Hoses and cable loops hang under each end of a spraying drone. They need a cover from below that never holds water.

Datum: centre plane, drone's centre, lower rim of the end frame; y toward that end, z up, mm.
1. The rim's corners are (±68, 433), (±186, 397), (±203, 318), (±203, 234).
2. Pillars inside the frame end at z = 28, with M4 threads facing down, at (±135, 385) and (±45, 256).
3. Hoses and cables need 55 clear below the rim.
4. Leg fittings fill the corners beyond x = ±161, from y = 272 inward.
5. At the nose a lamp bar is fixed at (0, 400, −46), facing 35° below forward: M4 screws at x = ±55, a 7.5 spigot in the middle.
6. Load: its own weight, the lamp's 130 g and knocks.
7. 2,000 a year, nose and tail alike.

A tub with 2.5 mm walls does the job, 67 mm deep inside, so the loops hang free. Glass-filled nylon is stiff at that wall and takes knocks; injection moulding forms tub, ribs and bosses in one shot.

The end wall slopes 35°, which gives the lamp its aim. The rear corners are notched for the leg fittings. The rim stays 0.8 mm inside the frame's outline and 0.3 mm below it, so the pan seats on its four bosses and not on the rim.

Those bosses rise past the rim to the pillars. Each is hollow from below, so a short M4 screw sits at the top of a 9.5 mm well. Low ribs stiffen the floor but would trap water, so eight 8 mm drains sit where they cross. The lamp's holes are drilled in every pan, and one moulding serves both ends.

The model, in CadQuery:

```python
"""Belly pan, drawn in the drone's own axes: the end frame, here called the tray, points to -y, and its lower rim lies at z = 578."""

import cadquery as cq
from math import cos, hypot, radians, sin, tan

TRAY_LOW = 578
TRAY_TOP = 650
TRAY_BACK = -235
ARM_Z, NOSE_Y, NOSE_X, SIDE_FACET, FACET_HALF = 613, -428, 80, (194, -358), 39
SWEEP = 12.5
SIDE_RISE = 0.6
END_RISE = 7.5
TRAY_DRAFT = [1.5, SIDE_RISE, 1.2, 1.2, 1.2, SIDE_RISE, 1.5, END_RISE]
PILLARS, PILLAR_LOW = [(135, -385), (45, -256), (-45, -256), (-135, -385)], 606
PAN_LOW, PAN_WALL, PAN_DRAFT = 508, 2.5, [27, 15, 17, 2, 2, 2, 2, 2, 17, 15, 27, 35]
PAN_RIBS = (-335, -297)


def slope(angle):
    return tan(radians(angle))


def polar(radius, angle):
    return radius * cos(radians(angle)), radius * sin(radians(angle))


def both_sides(half):
    """An anticlockwise outline from its +x half."""
    return half + [(-x, y) for x, y in reversed(half)]


def post(x, y, diameter, z0, z1, draft=1.0):
    """A boss or cored hole: that diameter at z0, drafted toward z1."""
    high = abs(z1 - z0)
    return cq.Solid.makeCone(
        diameter / 2,
        diameter / 2 - high * slope(draft),
        high,
        cq.Vector(x, y, z0),
        cq.Vector(0, 0, z1 - z0),
    )


def inset(points, by):
    """An anticlockwise outline with each side moved inward; by is one size, or one for each side."""
    by = by if isinstance(by, list) else [by] * len(points)
    lines = []
    for (x0, y0), (x1, y1), step in zip(points, points[1:] + points[:1], by):
        long = hypot(x1 - x0, y1 - y0)
        a, b = (y1 - y0) / long, (x0 - x1) / long
        lines.append((a, b, a * x0 + b * y0 - step))
    return [
        ((c * e - b * f) / (a * e - b * d), (a * f - c * d) / (a * e - b * d))
        for (a, b, c), (d, e, f) in zip(lines[-1:] + lines, lines)
    ]


def outline(points, z, radius):
    wire = cq.Wire.makePolygon([cq.Vector(x, y, z) for x, y in points], close=True)
    return wire.fillet2D(radius, wire.Vertices())


def rib(x, y, size_x, size_y, z0, z1, draft=1.0):
    """A rib centred on x, y: that size at z0, drafted toward z1."""
    less = 2 * (z1 - z0) * slope(draft)
    return (
        cq.Workplane("XY", origin=(x, y, z0))
        .rect(size_x, size_y)
        .workplane(offset=z1 - z0)
        .rect(size_x - less, size_y - less)
        .loft(ruled=True)
    )


def tray_plan(z):
    x, y = SIDE_FACET
    u, v = polar(FACET_HALF, 90 - SWEEP)
    plan = both_sides([(NOSE_X, NOSE_Y), (x - u, y - v), (x + u, y + v), (x + u, TRAY_BACK)])
    return inset(plan, [(z - ARM_Z) * slope(a) for a in TRAY_DRAFT])


def pan_plan(z, wall=0.0):
    rim = inset(tray_plan(TRAY_LOW), 0.8)
    notch_x, notch_y = 159, -276
    plan = both_sides(rim[:3] + [(rim[2][0], notch_y), (notch_x, notch_y), (notch_x, rim[3][1])])
    return inset(plan, [(TRAY_LOW - z) * slope(a) + wall / cos(radians(a)) for a in PAN_DRAFT])


def pan_body(wall):
    levels = (PAN_LOW + wall, TRAY_LOW - 0.3 + bool(wall))
    body = cq.Solid.makeLoft([outline(pan_plan(z, wall), z, 4 - wall) for z in levels], True)
    return cq.Workplane(obj=body).edges("<Z").fillet(3.2 - wall)


WORK_LAMP = cq.Plane(
    origin=(0, pan_plan(532)[0][1], 532),
    xDir=(1, 0, 0),
    normal=(0, -1, -slope(PAN_DRAFT[-1])),
)


def pan_drains():
    """Where the floor's ribs cross, so that every cell runs dry"""
    return [post(x, y, 8, PAN_LOW, PAN_LOW + 7, -2) for x in (-120, -20, 20, 120) for y in PAN_RIBS]


def pan_moulding():
    floor = PAN_LOW + PAN_WALL
    mid_wall = pan_body(PAN_WALL / 2)

    grid = cq.Workplane("XY")
    for x in (-120, -70, -20, 20, 70, 120):
        grid = grid.union(rib(x, -325, 1.6, 190, floor - 1, floor + 3.5))
    for y in PAN_RIBS:
        grid = grid.union(rib(0, y, 380, 1.6, floor - 1, floor + 3))
    grid = grid.intersect(mid_wall)

    pan = pan_body(0).cut(pan_body(PAN_WALL)).union(grid)

    room = mid_wall.union(
        cq.Workplane("XY", origin=(-150, -400, TRAY_LOW - 5))
        .box(300, 155, TRAY_TOP - TRAY_LOW + 5, centered=False)
    )
    for x, y in PILLARS:
        pan = pan.union(room.intersect(post(x, y, 14, PILLAR_LOW, PAN_LOW, -1.2)))
    for x, y in PILLARS:
        pan = pan.cut(post(x, y, 9.5, PILLAR_LOW - PAN_WALL, PAN_LOW - 1, -1.2))
    pan = pan.cut(
        cq.Workplane("XY", origin=(0, 0, PILLAR_LOW - 5))
        .pushPoints(PILLARS)
        .circle(4.5 / 2)
        .extrude(5)
    )
    for drain in pan_drains():
        pan = pan.cut(drain)
    return pan


def pan_holes():
    return (
        cq.Workplane(WORK_LAMP)
        .circle(8 / 2)
        .pushPoints([(-55, 0), (55, 0)])
        .circle(4.5 / 2)
        .extrude(6, both=True)
    )


result = pan_moulding().cut(pan_holes())
```
